A suspension arm swings ±3° on this pin, which spans two frame brackets. Take the pin's middle as origin, x along it.

Each bracket is 15 mm thick, centred at x ±62.5. It has a fork that opens downward, 30.6 mm wide, with a flat seat 15 mm above the pin's axis and an M8 thread going up from the seat. The arm has a plain bush at each end, bore 20 mm, from x ±78.5 to ±100, with a flange face toward the middle. The arm and pin are put together on the bench and then lifted into the forks from below. The frame can't be machined after welding.

Each bush loads the pin with up to 3.0 kN across, and the arm pushes up to 1,070 N along it. The pin must not turn in the brackets. Dry, indoors, some dust. Quantity: 120 a year.

The forks suggest the shape: a square that can't turn, with a round journal at each end. I start from bright 30 mm square C45, which needs no milling and has 0.3 mm of play on each side in the fork. Two 9 mm cross holes at x ±62.5 let M8 screws draw it up against the flat seats, so no fitted bore is needed in the frame.

The journals are turned and then ground to 19.96 mm for the bushes. The square ends at x ±78.3, which leaves 0.2 mm to each flange, and its shoulders take the push along the pin. The journals run to x ±102, past the bushes, and end in 1 mm chamfers that lead the bushes on.

Strength isn't critical: 3.0 kN, 12 mm out from the shoulder, bend the journal with 36 N m, or about 46 MPa.

CAD program (CadQuery, mm):

```python
"""Pivot pin, drawn about its middle with y up; the brief's x is z here. Square bar with a journal at each end. It goes into the arm's bushes on the bench, and two screws draw it up into the brackets' forks."""

import cadquery as cq

CLEAR = {3: 3.4, 4: 4.5, 5: 5.5, 6: 6.6, 8: 9, 10: 11}
SLIP = 0.04
LUG_X = 55
LUG_T = 15
PIN_D = 20
PIN_SQ = 30
PIN_PLAY = 0.2
BUSH_WALL = 1.5
BLOCK_X = 80
BLOCK_T = 20
PIN_SHOULDER, PIN_END = BLOCK_X - BUSH_WALL - PIN_PLAY, BLOCK_X + BLOCK_T + 2
PIN_SCREW_XS = [s * (LUG_X + LUG_T / 2) for s in (1, -1)]

screw_holes = (
    cq.Workplane("XZ")
    .pushPoints([(0, z) for z in PIN_SCREW_XS])
    .circle(CLEAR[8] / 2)
    .extrude(PIN_SQ / 2, both=True)
)

pin = (
    cq.Workplane("XY")
    .cylinder(2 * PIN_END, (PIN_D - SLIP) / 2)
    .edges("%CIRCLE")
    .chamfer(1)
    .union(cq.Workplane("XY").box(PIN_SQ, PIN_SQ, 2 * PIN_SHOULDER))
    .cut(screw_holes)
)

result = pin
```
